The top member of a flying camera's frame carries the batteries and leads cables to both sides.

- It spans 445 mm between two corner pieces. Each enters it with a plug 30.6 mm square and 45 mm long, tapped M4 on its two upright sides at 8 and 36 mm from the bar's end.
- A deck lies on its top face. Two M6 rods, 45 mm either side of the middle, pass down through deck and bar and are tightened hard. Each runs in a spacer sleeve 10 mm across and 33 mm long.
- About 20 kg rests on the bar at the rods.
- Cables come up from electronics below, on both sides of the middle, and leave through the hollow plugs.
- Outdoor use, rain, -10 to +40 °C.
- Ten a year.

The plugs ask for a 31 mm square inside, so I take standard 35 x 2 mm tube in 6063-T6. It is sawn to 445 mm, drilled, slotted and anodised; no tooling is needed.

Half the load, 98 N, at 177 mm from the end makes 17.4 N m. At the rod holes about 2,200 mm³ of section modulus is left, which gives 8 MPa.

Tightening the rods on bare tube would dent it. The top wall therefore has 10.2 mm holes that let the sleeves in, and the bottom wall only 6.6 mm, so that they stand on it and end flush with the top face. The clamping force passes through them.

The cables enter by two slots of 50 x 20 mm in the bottom wall. Each starts 25 mm beyond the plug's tip, which leaves the leads room to rise and turn before they go into the plug. A rubber edge strip for 2 mm sheet is pushed on round each slot, so that the bare edge cannot chafe them.

The part in CadQuery (millimetres):

```python
"""Top bar."""

import cadquery as cq

CLEAR = {3: 3.4, 4: 4.5, 5: 5.5, 6: 6.6, 16: 16.5}
TUBE, TUBE_WALL, TUBE_EDGE = 35, 2, 1
HALF = TUBE / 2
BAR_X = 240
BAR_INSIDE = BAR_X - HALF
PLUG_SCREWS = (8, 36)
CABLE_SLOT_X = 127
TOP_SLOT = (50, 20)
ROD_X = 45
CRUSH_D = 10


def plug_screws(length):
    return [x for s in PLUG_SCREWS for x in (s, length - s)]


def square_tube(length):
    bore = cq.Workplane("YZ").rect(TUBE - 2 * TUBE_WALL, TUBE - 2 * TUBE_WALL).extrude(length)
    return (
        cq.Workplane("YZ")
        .rect(TUBE, TUBE)
        .extrude(length)
        .edges("|X")
        .fillet(TUBE_EDGE)
        .cut(bore)
        .copyWorkplane(cq.Workplane("XZ", origin=(0, -HALF, 0)))
        .pushPoints([(x, 0) for x in plug_screws(length)])
        .circle(CLEAR[4] / 2)
        .cutBlind(-TUBE)
    )


rods = [(BAR_INSIDE - ROD_X, 0), (BAR_INSIDE + ROD_X, 0)]
result = (
    square_tube(2 * BAR_INSIDE)
    .copyWorkplane(cq.Workplane("XY", origin=(0, 0, -HALF)))
    .pushPoints([(BAR_INSIDE - CABLE_SLOT_X, 0), (BAR_INSIDE + CABLE_SLOT_X, 0)])
    .slot2D(*TOP_SLOT)
    .cutBlind(TUBE_WALL)
    .copyWorkplane(cq.Workplane("XY", origin=(0, 0, HALF)))
    .pushPoints(rods)
    .circle((CRUSH_D + 0.2) / 2)
    .cutBlind(-TUBE_WALL)
    .copyWorkplane(cq.Workplane("XY", origin=(0, 0, HALF)))
    .pushPoints(rods)
    .circle(CLEAR[6] / 2)
    .cutBlind(-TUBE)
)
```
